This is the moving rod of a plow actuator. It joins a ball nut inside the tube to an eye outside. Distances run from the nut's shoulder.

1. Nut: a threaded nose M24 x 1.5, 13 mm long, on a 25.4 mm square body.
2. Eye: a shank M24 x 1.5, 15 mm long, with its shoulder at 330.6 mm.
3. A plastic guide ring sits next to the nut, with a 28.1 mm bore. Its inner lip has a 26.7 mm bore and is 2.7 mm thick. The joint must keep it in place.
4. Inside, the screw carries a 21.6 mm guide that reaches up to 300 mm.
5. Outside, it slides in a 28.3 mm bush and a wiper made for 28 mm. Up to 319 mm from the shoulder may pass under the wiper.
6. Load along the axis: 4,500 N moving, 13,600 N at rest, both ways. The screw also twists the nut with 4 to 6 N m, either way, and the rod passes this on to the eye's pin. Pins are 799.5 mm apart when extended.
7. Wet, salty and gritty outdoors. 5,000 a year.

The seal needs a smooth surface that does not rust, so the rod is 304 stainless tube, turned at the ends and polished. The wiper fixes 28 mm outside. A 22 mm bore passes the 21.6 mm guide.

Both ends are threaded M24 x 1.5 inside, 17 mm deep, which takes either shank in full. Both joints are screwed home at 30 N m with a thread locker, because one way the screw's twist would loosen them; the locker also seals them. At the nut end a step 26.4 mm across and 3 mm long passes through the ring's 2.7 mm lip and traps it against the nut. This step is the thin place: at its chamfered end 79 mm² remain outside the thread, and 74 mm² of them rest on the nut, whose flats are only 25.4 mm apart. So a push of 13,600 N gives 184 MPa, where 304 yields at about 205.

Buckling is remote. A tube of this section 799.5 mm long would carry about 55 kN.

A ring line 0.2 mm deep lies about 3 mm from the eye end, beyond the part that the wiper reaches. Its flanks slope at 45 degrees and leave no sharp edge for a hand.

CAD program (FreeCAD, mm):

```python
"""Rod."""

import FreeCAD as App
import Part
from FreeCAD import Vector

OVERTRAVEL = 10
GASKET_T = 0.8  # hard fibre sheet, which bears the screws' full preload and gives a few hundredths under it
COVER_L = 40
MIDDLE_L = 41
PAD_L = 18
X_MIDDLE = COVER_L + GASKET_T
X_FRONT = X_MIDDLE + MIDDLE_L + GASKET_T
X_PAD = X_FRONT + PAD_L
NUT_L = 30.5
LINING_T = 3
OUTER_HUB_L = 9.5
CENTRE_HUB_L = 10
HUB_GAP = 0.3
HUB_FACE = CENTRE_HUB_L / 2 + HUB_GAP + OUTER_HUB_L  # from the middle of the pack
BRAKE_SHIM, END_PLAY = (22, 32, 0.5), 0.2  # the shim lies under the rear disc, and is picked from 0.1 to 1 for the play that frees the unloaded side
X_HUB = X_PAD + BRAKE_SHIM[2] + LINING_T + HUB_FACE
CUP_T = 3
X_CUP_FLOOR = X_HUB + HUB_FACE + LINING_T + END_PLAY
X_NUT = X_CUP_FLOOR + CUP_T + OVERTRAVEL
ROD_D = 28
ROD_BORE = 22
X_ROD_END = 511
ROD_THREAD = 24
ROD_THREAD_L = 17
X_ROD = X_NUT + NUT_L
ROD_STEP_D, ROD_STEP_L = 26.4, 3  # the guide ring's lip is shut in between this step and the nut


def half_section(*points):
    """A turned outline through (diameter, z) points."""
    corners = [Vector(d / 2, 0, z) for d, z in points]
    return Part.Face(Part.makePolygon(corners + corners[:1]))


ROD_L = X_ROD_END - X_ROD
ROD_LINE, ROD_LINE_W, ROD_LINE_DEPTH = ROD_L - 3.3, 0.6, 0.2  # the ring's floor; its flanks slope at 45 degrees, and leave no edge for a hand or the wiper's lips
ROD_LINE_D = ROD_D - 2 * ROD_LINE_DEPTH
ROD_FOOT = [(ROD_STEP_D - 0.4, 0), (ROD_STEP_D, 0.2), (ROD_STEP_D, ROD_STEP_L), (ROD_D - 0.6, ROD_STEP_L), (ROD_D, ROD_STEP_L + 0.3)]

rod = half_section(
    (ROD_BORE, ROD_THREAD_L),
    (ROD_THREAD, ROD_THREAD_L),
    (ROD_THREAD, 0),
    *ROD_FOOT,
    (ROD_D, ROD_LINE - ROD_LINE_DEPTH),
    (ROD_LINE_D, ROD_LINE),
    (ROD_LINE_D, ROD_LINE + ROD_LINE_W),
    (ROD_D, ROD_LINE + ROD_LINE_W + ROD_LINE_DEPTH),
    (ROD_D, ROD_L - 0.3),
    (ROD_D - 0.6, ROD_L),
    (ROD_THREAD, ROD_L),
    (ROD_THREAD, ROD_L - ROD_THREAD_L),
    (ROD_BORE, ROD_L - ROD_THREAD_L),
).revolve(Vector(0, 0, 0), Vector(0, 0, 1), 360)

result = rod
Part.show(result)
```
